Background: the side frame of a 100 kg robot vehicle has an upper and a lower longitudinal member. Four of these pieces hold them apart, two on each side.

Requirements:
- The members are 25 mm wide steel tubes with flat faces, 183 mm apart, one directly above the other.
- On the rear pair, a suspension bracket sits on the rear face, centred 11.5 mm above the lower member. It pulls backward with up to 1.4 kN.
- A shock absorber pushes the upper member up with 1.0 kN, 35 mm behind the rear piece's centre line, and forward with 1.4 kN. It acts 31.5 mm below that member's underside. The two pieces of a side share the forward push.
- The joints are permanent, and the frame is coated afterwards.
- It works outdoors, in rain and dirt.
- Quantity: 800 a year.

The shock pushes the upper member forward while the bracket pulls the lower one back, so the two pieces of a side bend like the legs of a portal: 700 N × 91.5 mm = 64 N·m at each end. The forward push acts 31.5 mm below the upper member, which adds at most 1400 N × 31.5 mm = 44 N·m; the upward push, 35 mm behind, turns the joint the other way and is not counted. A 25 × 25 × 1.5 mm tube with rounded corners has a section modulus of about 1000 mm³, so together this is 108 MPa, plus 7 MPa of direct load. S235 is enough, and it welds readily to the steel members.

The 25 mm width matches both members, so the weld runs along flush faces. The bracket itself sits close to the lower member, so its pull adds little bending of its own.

It is sawn square to 183 mm. Welding closes both ends, so a 4 mm hole in one wall, at mid-length, lets hot gas out. It faces inward on the vehicle, away from spray. All four pieces are the same.

The part in FreeCAD (millimetres):

```python
"""Upright, drawn lying along x about its middle. On the vehicle +x points up, and the wall with the hole, at -z, faces inward."""

import FreeCAD as App
import Part
from FreeCAD import Vector

PLATE = 3
TUBE, TUBE_WALL, TUBE_R, VENT_D = 25, 1.5, 2, 4
RAIL_TOP = 336.5
SILL_BOTTOM = 103.5
RAIL_BOTTOM = RAIL_TOP - TUBE
SILL_TOP = SILL_BOTTOM + TUBE


def square_tube(length, w, h, wall):
    outer = Part.makeBox(length, w, h, Vector(-length / 2, -w / 2, -h / 2))
    long_edges = [e for e in outer.Edges if abs(e.CenterOfMass.x) < 0.01]
    outer = outer.makeFillet(TUBE_R, long_edges)
    inner = Part.makeBox(
        length + 2,
        w - 2 * wall,
        h - 2 * wall,
        Vector(-length / 2 - 1, -w / 2 + wall, -h / 2 + wall),
    )
    return outer.cut(inner)


def holes(piece, d, places, depth=PLATE + 1):
    """Round holes through one wall of the piece that is being built."""
    for x, y, z in places:
        piece = piece.cut(Part.makeCylinder(d / 2, depth, Vector(x, y, z - depth / 2)))
    return piece


def vented_tube(length, vents=(0,)):
    tube = square_tube(length, TUBE, TUBE, TUBE_WALL)
    return holes(tube, VENT_D, [(x, 0, -TUBE / 2) for x in vents])


def make_upright():
    return vented_tube(RAIL_BOTTOM - SILL_TOP)


result = make_upright()
Part.show(result)
```
